The mains and data connectors of a bench instrument must stay on its base when the plastic cover is lifted. This part holds them. Datum: middle of its lower outer edge, seen from inside; x sideways, z up.

- Base: flat seat at z = 0, reaching 16 mm inward, with M3 threads at x = ±42, 10 mm inward.
- Mains inlet: snaps from outside into a 31.5 × 27.5 mm opening centred at (−18, 20). Its barbs grip 1.5 mm.
- Nine-pin socket: 19.3 × 11 mm opening at (20, 21), with two screws of 2.85 mm, 25 mm apart.
- The cover's opening is 94 mm wide at most and ends at z = 37. No gap may show behind it. The cover's inner face is 0.5 to 1.5 mm further out.
- Some air must pass; no 12 mm finger may.
- Plugging in pushes with up to 50 N.
- It must be earthed through the base.
- 3,000 a year.

One bend makes this part: an upright for the connectors and a foot for the screws. The inlet's barbs fix the sheet at 1.5 mm. I use DC01 steel, laser cut, bent with an inside radius of one thickness and zinc plated, which keeps the surface conductive for the earth path.

The upright is 96 mm wide and 39 mm high, so it overlaps the cover's opening by 1 mm at each side and 2 mm at the top. The foot reaches 15 mm inward, within the seat, and has 3.6 mm holes for its two screws.

A push of 50 N at the inlet's height bends the sheet most where the inlet's opening and the lower vent slot lie side by side: about 50 × 11 / 14 = 39 MPa, well within this steel. Two slots of 28 × 2.5 mm, above and below the data socket, let air through and keep fingers out.

CAD program (build123d, mm):

```python
"""Rear panel. For the mains inlet and the serial socket"""

from build123d import *

BACK_W = 96
BACK_H = 39
BACK_HOLES = (-42, 42)
BACK_T = 1.5
BACK_FOOT = 15
BACK_HOLE_Y = -10
INLET_AT, INLET_HOLE = (-18, 20), (31.5, 27.5)  # IEC 60320 C14 with fuse drawer
SERIAL_AT, SERIAL_HOLE, SERIAL_PITCH = (20, 21), (19.3, 11), 25  # D-sub 9


def sheet_upright(width, height):
    """The upright leg of an angle from the end of its bend, seen from inside."""
    with BuildSketch() as face:
        with Locations((0, 2 * BACK_T)):
            Rectangle(width, height - 2 * BACK_T, align=(Align.CENTER, Align.MIN))
        fillet(face.vertices().group_by(Axis.Y)[-1], 2)
    return face.sketch


def rear_panel_face():
    with BuildSketch() as face:
        add(sheet_upright(BACK_W, BACK_H))
        with Locations(INLET_AT):
            RectangleRounded(*INLET_HOLE, 0.8, mode=Mode.SUBTRACT)
        with Locations(SERIAL_AT):
            RectangleRounded(*SERIAL_HOLE, 2, mode=Mode.SUBTRACT)
            with GridLocations(SERIAL_PITCH, 0, 2, 1):
                Circle(1.6, mode=Mode.SUBTRACT)
            with GridLocations(0, 22, 1, 2):  # vents
                SlotOverall(28, 2.5, mode=Mode.SUBTRACT)
    return face.sketch


def sheet_foot(width, holes):
    with BuildSketch() as foot:
        with Locations((0, -2 * BACK_T)):
            Rectangle(width, BACK_FOOT - 2 * BACK_T, align=(Align.CENTER, Align.MAX))
        fillet(foot.vertices().group_by(Axis.Y)[0], 3)
        with Locations(*[(x, BACK_HOLE_Y) for x in holes]):
            Circle(1.8, mode=Mode.SUBTRACT)
    return foot.sketch


face = rear_panel_face()
width = BACK_W
holes = BACK_HOLES

with BuildPart() as angle:
    extrude(sheet_foot(width, holes), BACK_T)
    extrude(Plane.XZ * face, BACK_T)
    with BuildSketch(Plane.YZ):
        with Locations((-2 * BACK_T, 2 * BACK_T)):
            Circle(2 * BACK_T)
            Circle(BACK_T, mode=Mode.SUBTRACT)
            Rectangle(2 * BACK_T, 2 * BACK_T, align=(Align.MIN, Align.MAX), mode=Mode.INTERSECT)
    extrude(amount=width / 2, both=True)

result = angle.part
```
